A gramophone's tonearm stands on this pin and must swing so freely that the record's groove can lead it.

Heights are from the bracket's ledge.

- The ledge has an upright reamed hole, 5 mm across and 30 mm deep. An M3 set screw enters it from the side, 9 mm down.
- The arm has a blind hole, reamed 3 mm and 3.5 mm deep, ending in a 118 degree drill cone. In use its mouth is 14 mm up.
- The arm goes in sideways with that mouth only 8 mm up, so the pin must be able to sink out of its way, then be raised and held.
- Load: 4 N down and about 13 N sideways at the arm's hole.
- Lasts for decades with a little grease.
- 300 a year.

Low friction wants a small, hard point. I turn the pin from O1 tool steel, harden it and grind it.

The upper part is 2.95 mm across, a running fit in the arm. It ends in a 90 degree point with a 0.4 mm flat, steeper than the drill cone, so it touches only at the middle, 0.2 mm from the axis.

The body is 4.95 mm across, for the bracket's hole. The slim part is 17.5 mm long; 13 N at its very end would bend it with 90 MPa, little for this steel.

The pin is 36 mm long. In use its point is 18.3 mm up. Dropped 12 mm, it is 6.3 mm up and clears the arm, and the lower end just stays off the hole's floor.

A groove 3.15 mm wide, turned down to 3 mm, takes the tip of the set screw. The groove's upper shoulder rests on the screw, which carries the arm's weight and fixes its height.

The model, in CadQuery:

```python
"""Pivot pin. Its point is at z = 0.

PIVOT_LOCK_Z and ARM_Z are heights above the table on which the gramophone stands; the bracket's ledge is at 189 there.
"""

from math import radians, tan
import cadquery as cq

RUN = 0.05  # running play, taken off the shaft; bores, journals and threads are masked from paint and nickel
POINT = tan(radians(31))  # a drill's point, for each mm of radius
PIVOT_PIN_D, PIVOT_PIN_FREE = 3, 17.5
PIVOT_BODY_D = 5
PIVOT_PIN_L = 36
PIVOT_LOCK_Z = 180
PIVOT_GROOVE = 3.15
ARM_Z = 215
BOSS_Z = -12
BOSS_HOLE = 3.5

POINT_Z = ARM_Z + BOSS_Z + BOSS_HOLE + POINT * (PIVOT_PIN_D / 2 - 0.2)
PIVOT_GROOVE_Z = PIVOT_LOCK_Z + 3 / 2 - POINT_Z
stock = 0
edge = 0.5

d, body = (size - RUN + 2 * stock for size in (PIVOT_PIN_D, PIVOT_BODY_D))

result = (
    cq.Workplane("XZ")
    .polyline([
        (0, -PIVOT_PIN_L),
        (body / 2 - edge, -PIVOT_PIN_L),
        (body / 2, -PIVOT_PIN_L + edge),
        (body / 2, PIVOT_GROOVE_Z - PIVOT_GROOVE),
        (PIVOT_PIN_D / 2, PIVOT_GROOVE_Z - PIVOT_GROOVE),
        (PIVOT_PIN_D / 2, PIVOT_GROOVE_Z),
        (body / 2, PIVOT_GROOVE_Z),
        (body / 2, -PIVOT_PIN_FREE - edge),
        (body / 2 - edge, -PIVOT_PIN_FREE),
        (d / 2, -PIVOT_PIN_FREE),
        (d / 2, 0.2 - d / 2),
        (0.2, 0),
        (0, 0),
    ])
    .close()
    .revolve(360, (0, 0, 0), (0, 1, 0))
)
```
